This body links a robot's last joint to its tool flange and houses a tool board. On the joint's axis, z is positive toward the joint.

- z = 5.5: a torque sensor's Ø70 face, with a Ø50.96 nose 2.5 mm long and a Ø3 pin at radius 29, 22.5°. A V-clamp, bore Ø67, grips behind a Ø70 collar at z = 3.
- z = −7 to 0: a light ring, bore Ø86.2, glued on over an LED strip 250 × 5 × 1.6 mm with a lead.
- Tool board Ø64, four M2 at radius 28.5, 45° on; it needs 27 mm of height with its leads.
- z = −45: a Ø89 tool flange with a Ø65.96 pilot 6 mm long, hollowed to Ø58 with its floor at z = −43, six M3 (30° on) and a Ø3 pin (60°) at radius 39, and an O-ring Ø66 × 1.
- Two M10 × 0.75 sockets at 0° and 180°, z = −33.

Peak torque 54 N m; IP54; 600 a year.

Most interfaces are round and share one axis, so I turn the body from 6061-T6. It carries the 54 N m and takes the fine threads.

At the joint end, a Ø66 neck and a 2.5 mm thick Ø70 collar suit the clamp. The Ø51 bore centres the sensor's nose and passes the cables. At the other end a Ø66 bore runs in to a ledge at z = −15.5. That is 29.5 mm deep, and 27.5 mm to the floor of the flange's hollow pilot, enough for the board and its leads.

The light ring sits on a Ø86 seat. Behind it a groove 5.2 mm wide has a Ø80 floor, whose 251 mm girth takes the 250 mm strip. A 4 mm hole leads its wires inside. The ring's glue must run all round on both sides of the groove, as it keeps spray out of this hole.

Two milled flats, 40 mm from the axis, give the sockets a flat seal face and 7 mm of wall for their threads. The mouth has a 1.4 mm chamfer, in which the tool flange crushes the O-ring.

The model, in FreeCAD:

```python
"""Flange body."""

import math

import FreeCAD as App
import Part
from FreeCAD import Vector

LEAD_IN = 0.5
PIN_D, PIN_LENGTH = 3, 8  # clocking pins
PITCH = {2: 0.4, 3: 0.5, 4: 0.7, 5: 0.8, 6: 1, 8: 1.25}
TOOL_BOARD_SCREW_R = 28.5
SENSOR_R = 35
NECK_BORE_R, NECK_GROOVE = 33, 3
NOSE_END, NOSE_BORE_R = 5.5, 25.5
RIM_SCREW_COUNT, RIM_SCREW_R = 8, 29
LIGHT_RING, NECK_R = 7, 43
# round the neck, behind the ring
LIGHT_STRIP_R, LIGHT_STRIP_LEVEL, LIGHT_STRIP_GROOVE = 40, -3.6, 5.2
LIGHT_STRIP_HOLE, LIGHT_STRIP_ANGLE = 4, 180
FLANGE_R = 44.5
FLANGE_BODY = 45
FLANGE_BORE_R = 33
FLANGE_LEDGE = 15.5
LID_SCREW_R = 39
LID_PIN = 2.5
O_RING_CHAMFER = 1.4
# eight-pin M8 sockets
SOCKET_LEVEL, SOCKET_FLAT, SOCKET_LENGTH = 33, 40, 20
SOCKET_THREAD, SOCKET_PITCH = 10, 0.75
CLEARANCE = 1  # of the tools, above the mouths of their holes


def drill_point(d):
    return d / 2 / math.tan(math.radians(59))


def turned(angle):
    return App.Placement(Vector(), App.Rotation(Vector(0, 0, 1), angle))


def circle_of(count, r, z, facing=1, start=0):
    """Places on a bolt circle, facing along +z or -z."""
    facing_turn = App.Rotation(Vector(1, 0, 0), 0 if facing > 0 else 180)
    return [turned(start + 360 * k / count) * App.Placement(Vector(r, 0, z), facing_turn) for k in range(count)]


def radial(angle, r, z):
    """A place on a round face, facing outward."""
    return turned(angle) * App.Placement(Vector(r, 0, z), App.Rotation(Vector(0, 1, 0), 90))


def broken(corners):
    """The points of an outline of (r, z) corners; a third number chamfers its corner."""
    points = []
    for k, (r, z, *size) in enumerate(corners):
        for other in (corners[k - 1], corners[(k + 1) % len(corners)]) if size else ():
            share = size[0] / math.dist((r, z), other[:2])
            points.append((r + (other[0] - r) * share, z + (other[1] - z) * share))
        if not size:
            points.append((r, z))
    return points


def revolved(corners):
    """The solid of an outline of (r, z) corners, turned about z."""
    points = [Vector(r, 0, z) for r, z in broken(corners)]
    face = Part.Face(Part.makePolygon(points + points[:1]))
    return face.revolve(Vector(0, 0, 0), Vector(0, 0, 1), 360)


def drilled(places, d, depth, tap=0, tap_depth=0):
    """What the tools of a hole take away at each place, against that place's z; depth is to the drill's point."""
    steps = [(tap, tap_depth)] * bool(tap) + [(d, depth - drill_point(d))]
    level = CLEARANCE
    corners = [(0, level)]
    for across, down in steps:
        corners += [(across / 2, level), (across / 2, -down)]
        level = -down
    tool = revolved([*corners, (0, -depth)])
    return [tool.transformed(at.toMatrix()) for at in places]


def tapped(places, thread, length, pitch=None):
    pitch = pitch or PITCH[thread]
    d = thread - pitch
    return drilled(places, d, round(length + 1.7 * pitch + drill_point(d), 1), thread, length)


def reamed(places, d, length):
    return drilled(places, d, round(length + 1 + drill_point(d), 1))


def flange_body_profile():
    """The flange, with a neck and a collar for the clamp."""
    return [
        (FLANGE_BORE_R, -FLANGE_BODY, O_RING_CHAMFER),
        (FLANGE_R, -FLANGE_BODY, 0.3),
        (FLANGE_R, -LIGHT_RING),
        (NECK_R, -LIGHT_RING),
        (NECK_R, 0, 0.3),
        (NECK_BORE_R, 0),
        (NECK_BORE_R, NECK_GROOVE),
        (SENSOR_R, NECK_GROOVE),
        (SENSOR_R, NOSE_END),
        (NOSE_BORE_R, NOSE_END, LEAD_IN),
        (NOSE_BORE_R, -FLANGE_LEDGE),
        (FLANGE_BORE_R, -FLANGE_LEDGE),
    ]


def light_groove():
    start = LIGHT_STRIP_LEVEL - LIGHT_STRIP_GROOVE / 2
    end = LIGHT_STRIP_LEVEL + LIGHT_STRIP_GROOVE / 2
    return revolved([(LIGHT_STRIP_R, start), (NECK_R + 1, start), (NECK_R + 1, end), (LIGHT_STRIP_R, end)])


def socket_flats():
    depth = 10
    z = -SOCKET_LEVEL - SOCKET_LENGTH / 2
    return [Part.makeBox(depth, 2 * FLANGE_R, SOCKET_LENGTH, Vector(x, -FLANGE_R, z))
            for x in (SOCKET_FLAT, -SOCKET_FLAT - depth)]


def flange_body_holes():
    pin = reamed(circle_of(1, RIM_SCREW_R, NOSE_END, 1, 180 / RIM_SCREW_COUNT), PIN_D, PIN_LENGTH / 2)
    light = drilled([radial(LIGHT_STRIP_ANGLE, LIGHT_STRIP_R, LIGHT_STRIP_LEVEL)],
                    LIGHT_STRIP_HOLE, LIGHT_STRIP_R - NOSE_BORE_R + 2.5)
    lid = tapped(circle_of(6, LID_SCREW_R, -FLANGE_BODY, -1, 30), 3, 6)
    lid_pin = reamed(circle_of(1, LID_SCREW_R, -FLANGE_BODY, -1, 60), PIN_D, PIN_LENGTH - LID_PIN)
    tool_board = tapped(circle_of(4, TOOL_BOARD_SCREW_R, -FLANGE_LEDGE, -1, 45), 2, 5)
    socket = tapped([radial(angle, SOCKET_FLAT, -SOCKET_LEVEL) for angle in (0, 180)],
                    SOCKET_THREAD, 9.5, SOCKET_PITCH)
    return pin + light + lid + lid_pin + tool_board + socket


def make_flange_body():
    body = revolved(flange_body_profile())
    body = body.cut(light_groove())
    body = body.cut(socket_flats())
    return body.cut(flange_body_holes())


result = make_flange_body()
Part.show(result)
```
